This is the right front upright of a glass cabinet, between boards 1,750 mm apart; 3,000 a year, oak look, dry rooms. The datum is its front edge at the door opening, at mid-height: x outwards, y rearwards. At both ends, at x 17.5, come a 5 mm screw at y 35, up to 35.2 mm deep, and an 8 mm dowel at y 10, 20 mm deep. A 4 mm side pane at x 26 has its front edge at y 51.3. Shelf supports bear on the rear, at y 60 and x 13: 5 mm pins, 9 mm long, at heights ±525, and 3.5 mm screws, 11.5 mm deep, at -183.5 and 166.5. The clamped shelves at ±175 steady it. The opening face takes either four hinge plates at ±255 and ±765, each with two 3.5 mm screws 32 mm apart at y 43, 15 mm deep, or a 5 mm stop pin at height 0, y 9.5, 16 mm deep. Side load: 50 N.

Everything this upright carries is screwed, pinned or slotted into it, so a solid wood-based section suits it. It is foil-wrapped MDF moulding, 35 x 60 with 1 mm edge radii, sawn to 1,750.

The longest length without a shelf to steady it is 700. There 50 N bends it 50 x 700³ / (48 x 3,000 x 211,000) = 0.6 mm.

The pane's groove is 4.4 wide, for bare 4 mm glass, and 10 deep. The glass enters 8.7, which leaves 1.3 of room, and a 6.8 lip stands outside it.

The opening face is drilled for both uses: 2.5 x 18 pilots for hinge plates and a 5 x 16 hole for the stop. One post then serves either way of hanging the door. The rear has 5 x 10 pin holes and 2.5 x 12 pilots. Each end has a 4 x 38 pilot and an 8 x 21 dowel hole.

The model, in CadQuery:

```python
"""Right post. The origin is the middle of the post; the brief's datum, the front edge at the door opening, lies at x -17.5, y -30, z 0."""

import cadquery as cq

WIDTH = 330
INNER_H = 1750
DEPTH = 330
STOCK_W, STOCK_D = 35, 60  # one wrapped moulding for posts and legs
EDGE_R = 1
SIDES = (-1, 1)
POST_X, POST_Y = (WIDTH - STOCK_W) / 2, -(DEPTH - STOCK_D) / 2
PILOT_D = 4
PILOT_DEPTH = 38
DOWEL_D = 8
DOWEL_DEPTH = 21
POST_SCREW_Y = -130
POST_DOWEL_Y = -155
GLASS_T = 4
PANE_X = 156
POST_GROOVE_W, POST_GROOVE_DEPTH = 4.4, 10  # the pane lies 8.7 in the post, with 1.3 of room
SHELF_PITCH = 350
POST_PIN_X = 143
PIN_D = 5
PIN_DEPTH = 10
CLAMP_SCREW_Z = -8.5
CLAMP_PILOT_DEPTH = 12
LOOSE_LEVELS, FIXED_LEVELS = ([s * n * SHELF_PITCH for s in SIDES] for n in (1.5, 0.5))
CLAMP_LEVELS = [z + CLAMP_SCREW_Z for z in FIXED_LEVELS]
DOOR_SET = 2
DOOR_Y = -DEPTH / 2 + DOOR_SET
HINGE_PITCH = 510
HINGES = [n * HINGE_PITCH for n in (-1.5, -0.5, 0.5, 1.5)]
STOP_D = 7
STOP_DEPTH = 16
STOP_Y = DOOR_Y + GLASS_T + STOP_D / 2
PLATE_Y, PLATE_PITCH = GLASS_T + 37, 32  # system 32 drilling
PAN_PILOT = 2.5
PAN_DEPTH = 18

post = cq.Workplane("XY").box(STOCK_W, STOCK_D, INNER_H).edges("|Z").fillet(EDGE_R)

groove = (
    cq.Workplane("XY")
    .center(PANE_X - POST_X, (STOCK_D - POST_GROOVE_DEPTH) / 2)
    .rect(POST_GROOVE_W, POST_GROOVE_DEPTH)
    .extrude(INNER_H / 2, both=True)
)
post = post.cut(groove)

back = cq.Workplane("XZ", origin=(0, STOCK_D / 2, 0))
for levels, d, depth in ((LOOSE_LEVELS, PIN_D, PIN_DEPTH), (CLAMP_LEVELS, PAN_PILOT, CLAMP_PILOT_DEPTH)):
    post = post.cut(back.pushPoints([(POST_PIN_X - POST_X, z) for z in levels]).circle(d / 2).extrude(depth))

side = cq.Workplane("YZ", origin=(-STOCK_W / 2, 0, 0))
plate_holes = [(DOOR_Y + PLATE_Y - POST_Y, z + s * PLATE_PITCH / 2) for z in HINGES for s in SIDES]
post = post.cut(side.pushPoints(plate_holes).circle(PAN_PILOT / 2).extrude(PAN_DEPTH))
post = post.cut(side.pushPoints([(STOP_Y - POST_Y, 0)]).circle(PIN_D / 2).extrude(STOP_DEPTH))

for y, d, depth in ((POST_SCREW_Y, PILOT_D, PILOT_DEPTH), (POST_DOWEL_Y, DOWEL_D, DOWEL_DEPTH)):
    for end in SIDES:
        hole = cq.Workplane("XY", origin=(0, y - POST_Y, end * INNER_H / 2)).circle(d / 2).extrude(-end * depth)
        post = post.cut(hole)

result = post
```
